- Locks a folding drone arm by hand, by holding two half-barrels together round a 40 mm tube.
- Datum: the barrel's thread start, beside the hinge; distances run along the tube.
- Barrel thread: 0 to 40 mm, right-handed, 49.6 mm outside, 46 mm root, 6 mm pitch, 60° flanks.
- Barrel cone: 42 to 52 mm, narrowing from 45.8 mm at 0.15 mm of radius per mm. Its last 2.4 mm are chamfered to 41 mm.
- A flange 1.2 mm before the thread must not be touched.
- Unlocked, the sleeve slides off onto the plain tube and must stay where it is left.
- Load: 54 N m of bending at the joint, with vibration. It must not unscrew itself.
- Wet gloves, grit, pesticide.
- 12,000 a year.

A hand-turned sleeve on a coarse thread wants a material that is light and does not seize with grit in it. I mould it in PA6-GF30, then bore and thread it in one chucking, which saves an unscrewing core in the mould.

When tight, the mouth stands 0.5 mm past the thread's start, clear of the flange. An inner cone with the barrel's own slope presses the two tips onto the tube. About 30 mm of thread is then engaged, five turns, and the 2.3° lead angle holds by friction.

The sleeve is 62 mm long and 55.2 mm across. The wall is thinnest, about 1.7 mm, where the thread's relief passes under the grip, so the 24 flutes are only 0.3 mm deep. The thread is chamfered at the mouth and at the relief, so it has no feather edge.

Behind the cone, a 40.6 mm bore guides the sleeve on the tube. A groove there takes a 40 x 1.5 mm O-ring, squeezed by 0.2 mm, which centres the sleeve and keeps it parked.

The model, in build123d:

```python
"""Lock sleeve. Its mouth is at z = 0, and z runs along the tube, away from the hinge.

CONE_START, NOSE_END and SLEEVE_LOCKED count from the hinge's pivot, 8 mm before the start of the barrel's thread.
"""

import math
from build123d import *

DRAFT = math.tan(math.radians(0.6))
FLANK = math.tan(math.radians(30))  # of the coarse threads; chamfers at both ends of a nut's thread leave it no feather edge
PITCH = 6
BARREL_R = 22.9
CONE_START = 50
NOSE_END = 60
TIP_R = 21.4
SLEEVE_L, SLEEVE_R, SLEEVE_TAPER_AT, SLEEVE_END_R, SLEEVE_GUIDE_R = 62, 27.6, 45, 23.5, 20.3
SLEEVE_RING_AT = 57.5
SLEEVE_RING_GROOVE = (42.6, 2.2)
SLEEVE_BORE_R, SLEEVE_GROOVE_R, SLEEVE_GROOVE_W, SLEEVE_THREAD_L = 23.3, 25.1, 2, 32
SLEEVE_LEAD = 2  # the mouth's chamfer passes the thread's root
FLUTES, FLUTE_D, FLUTE_DEPTH = 24, 24, 0.3
SLEEVE_LOCKED = 8.5


def turned(profile):
    """A solid of revolution about z from its (radius, height) corners."""
    with BuildPart() as solid:
        with BuildSketch(Plane.XZ):
            Polygon(*profile, align=None)
        revolve(axis=Axis.Z)
    return solid.part


def rod(d, start, end):
    start, end = Vector(start), Vector(end)
    return Solid.make_cylinder(d / 2, (end - start).length, Plane(start, z_dir=end - start))


def thread_turn(floor_r, floor_w, mouth_r, pitch=PITCH, turns=1):
    """A right-handed thread groove or ridge about z, which starts on +x at z = 0."""
    mouth_w = floor_w + 2 * abs(mouth_r - floor_r) * FLANK
    section = Face(Wire.make_polygon([(floor_r, 0, -floor_w / 2), (mouth_r, 0, -mouth_w / 2),
                                      (mouth_r, 0, mouth_w / 2), (floor_r, 0, floor_w / 2)]))
    return Solid.sweep(section, Wire([Edge.make_helix(pitch, turns * pitch, floor_r)]), is_frenet=True)


def sleeve_blank():
    """The sleeve before its thread is cut; its cone squeezes the tips of the two half-barrels onto the tube."""
    slope = (BARREL_R - TIP_R) / (NOSE_END - CONE_START)
    cone, shoulder = CONE_START - SLEEVE_LOCKED, NOSE_END - SLEEVE_LOCKED + 2
    grip_r = SLEEVE_R - SLEEVE_TAPER_AT * DRAFT
    with BuildPart() as blank:
        add(turned([(SLEEVE_BORE_R - 0.2, 0), (SLEEVE_R, 0), (grip_r, SLEEVE_TAPER_AT), (grip_r - 1, SLEEVE_TAPER_AT + 1),
                    (SLEEVE_END_R, SLEEVE_L - 1), (SLEEVE_END_R - 1, SLEEVE_L), (SLEEVE_GUIDE_R, SLEEVE_L),
                    (SLEEVE_GUIDE_R + 0.1, shoulder), (TIP_R - 2 * slope, shoulder), (BARREL_R - 2 * slope, cone + 2)]))
        reach = FLUTE_D / 2 - FLUTE_DEPTH
        with PolarLocations(0, FLUTES, 180 / FLUTES):
            add(rod(FLUTE_D, (SLEEVE_R + reach, 0, -1), (grip_r + reach - 0.03, 0, SLEEVE_TAPER_AT + 2)), mode=Mode.SUBTRACT)
    return blank.part


SLEEVE_GROOVE_AT = (PITCH / 2 - SLEEVE_LOCKED) % PITCH  # where the groove crosses +x
SLEEVE_RELIEF_END = CONE_START - SLEEVE_LOCKED + 2

with BuildPart() as sleeve:
    add(sleeve_blank())
    # the thread is cut after moulding and runs out in a relief
    relief = SLEEVE_GROOVE_R + 0.1
    crest_end = SLEEVE_THREAD_L - (relief - SLEEVE_BORE_R) * FLANK
    add(turned([(0, 0), (SLEEVE_BORE_R + SLEEVE_LEAD, 0), (SLEEVE_BORE_R, SLEEVE_LEAD), (SLEEVE_BORE_R, crest_end),
                (relief, SLEEVE_THREAD_L), (relief, SLEEVE_RELIEF_END - 2), (SLEEVE_BORE_R, SLEEVE_RELIEF_END - 2),
                (SLEEVE_BORE_R, SLEEVE_RELIEF_END), (0, SLEEVE_RELIEF_END)]), mode=Mode.SUBTRACT)
    groove = thread_turn(SLEEVE_GROOVE_R, SLEEVE_GROOVE_W, SLEEVE_BORE_R - 0.3)
    for turn in range(-1, SLEEVE_THREAD_L // PITCH + 1):
        add(Pos(0, 0, SLEEVE_GROOVE_AT + turn * PITCH) * groove, mode=Mode.SUBTRACT)
    with Locations((0, 0, SLEEVE_RING_AT)):
        Cylinder(SLEEVE_RING_GROOVE[0] / 2, SLEEVE_RING_GROOVE[1], mode=Mode.SUBTRACT)

result = sleeve.part
```
